A panel instrument's sheet case is split at mid height, and this strip, one inside each side wall, backs the joint, leads the cover into line as it is lowered and carries the cables that run front to back. From the seam's centre line, the lower wall ends 0.3 mm below and the cover's wall starts 0.3 mm above, both 1 mm thick with flush inner faces; an M4 stud stands near the front of each strip, 7 mm below the seam, the right-hand strip has a second one 172 mm behind it, and at the front stud a 2 mm plate lies flat on the strip and reaches 7.25 mm behind the stud. Cables need a tie at least every 60 mm, the nearest part at their height is 11.5 mm from the wall, and 1,000 identical strips are needed a year for left and right.

The strip has to belong to the lower wall and only guide the cover. I make it from 1 mm DC01, laser cut and bent once, and spot-weld its 14 mm flat to the lower wall, so nothing shows outside.

Above the seam it continues flat for about 2 mm, which closes the 0.6 mm gap along the slope. The flat's ends, 20 mm each, stop at the seam's centre line and leave 0.3 mm of the gap open. Then it leans in at 30° for 11 mm. That slope catches a cover wall that comes down up to 5 mm out of line, and its edge stays within 6.5 mm of the wall.

The leaning edge is 148 mm long and the flat 188 mm. The flat ends leave the studs free for nuts and spanner, and the slope starts 12 mm behind the front stud, clear of the plate there.

Five slots of 2 × 4 mm, 29 mm apart, take the cable ties round a 3 mm bar. The outline is symmetrical end for end, so one piece serves both sides. The stud holes are 4 mm, for clinching before the weld.

The model, in build123d:

```python
"""Seam rail. It lies on the wall at z = 0, with the seam's centre line along y; x points up and z into the case."""

from math import cos, radians, sin
from build123d import *

SHEET = 1
BEND_R = 1
EARTH_HOLE = 4
RAIL_L = 188
RAIL_SPAN = (-14, 2)
LEAN, LEAN_L, LEAN_H = 30, 148, 11  # its upper edge leans in, leads the cover on and carries the cable ties
TIE_SLOT, TIE_SLOTS, TIE_PITCH, TIE_BAR = (2, 4), 5, 29, 3
BOND_PITCH = 172
BOND_Z = -7
LEANING = Location((RAIL_SPAN[1], 0, SHEET / 2), (0, -LEAN, 0))  # the middle plane of a rail's upper edge

(low, high), lean = RAIL_SPAN, Plane(LEANING)
with BuildPart() as p:
    with BuildSketch(Plane.XZ):
        with BuildLine():
            FilletPolyline((low, SHEET / 2), (high, SHEET / 2),
                           (high + LEAN_H * cos(radians(LEAN)), SHEET / 2 + LEAN_H * sin(radians(LEAN))), radius=BEND_R + SHEET / 2)
        trace(line_width=SHEET)
    extrude(amount=LEAN_L / 2, both=True)
    Box(-low, RAIL_L, SHEET, align=(Align.MAX, Align.CENTER, Align.MIN))
    with BuildSketch(lean):
        with Locations((LEAN_H - TIE_BAR - TIE_SLOT[0] / 2, 0)), GridLocations(0, TIE_PITCH, 1, TIE_SLOTS):
            Rectangle(*TIE_SLOT)
    extrude(amount=SHEET, both=True, mode=Mode.SUBTRACT)
    with Locations((BOND_Z, 0)), GridLocations(0, BOND_PITCH, 1, 2):
        Hole(EARTH_HOLE / 2)

result = p.part
```
